- The floor side of a soft fabric shoe for a seated or lying patient; the same shape must serve left and right.
- Datum: the middle of the insole.
- Insole above it: 280 mm long, 100 mm wide, narrower at the toe.
- Cover and padding add 5 mm at the insole's sides and heel. There the fabric wall, 2 mm thick, turns up with an inside radius of 2 mm from a flat fabric floor, to which this part is fixed for good.
- Round the toe the floor also reaches 5 mm past the insole, but lies flat to its edge. The wall there is a separate strip, sewn on up to 2 mm inside that edge.
- Load: the resting leg's 5 kg. Air chambers press inside the shoe, but the fabric takes their reaction.
- The foot should stand as low as possible.
- It must not slip on a smooth floor or mark it, and is wiped with disinfectant.
- Two in each product, 200 a year.

Nobody walks in this shoe, so grip and a soft contact matter more than wear. Five kilograms spread over roughly 30,000 mm² press with less than 2 kPa. A sheet of EVA foam 2 mm thick is enough and hardly raises the foot.

The outline is 290 mm long and 110 mm wide, 5 mm larger than the insole all round. Its edge so ends in line with the wall's inner face at the sides and heel, and with the floor's own edge at the toe: the whole flat floor is backed. The fabric's bend begins 2 mm inside the sole's edge, so cement stiffens its foot; the rest of the bend and the wall above it stay free.

It narrows toward the toe and is round at the heel. Both halves are mirror images, so one cutting outline makes all 200 pieces and no left or right can be mixed up.

There is no tread and no raised rim. Either would need a mould, and a flat sheet wipes clean more easily. The piece is cut from sheet and cemented on over its full face.

The part in build123d (millimetres):

```python
"""Outsole. The origin lies on the floor under the middle of the insole, the toe toward -y."""

from build123d import *

SOLE_L, SOLE_HALF, TOE_HALF, BALL_Y, HEEL_R, WELT = 280, 50, 38, -70, 36, 5  # for feet up to 270 long
OUTSOLE = 2


def level(z):
    return Plane.XY.offset(z)


def outline(points, plane=Plane.XY, inset=0):
    """A polygon of corners (u, v) or (u, v, radius)."""
    with BuildSketch(plane) as sketch:
        with BuildLine():
            Polyline(*[point[:2] for point in points], close=True)
        make_face()
        for u, v, *radius in points:
            if radius:
                fillet(sketch.vertices().sort_by_distance((u, v, 0))[0], radius[0])
        if inset:
            offset(amount=-inset, kind=Kind.INTERSECTION)
    return sketch.sketch


def both_sides(points):
    """The right half of an outline, followed by its mirror image."""
    return [*points, *[(-u, *rest) for u, *rest in reversed(points)]]


def sole_plan(z, inset=0):
    """One last serves both feet."""
    end = SOLE_L / 2
    return outline(both_sides([(TOE_HALF, -end, 30), (SOLE_HALF, BALL_Y, 150), (SOLE_HALF, end, HEEL_R)]), level(z), inset)


with BuildPart() as sole:
    extrude(sole_plan(0, -WELT), OUTSOLE)

result = sole.part
```
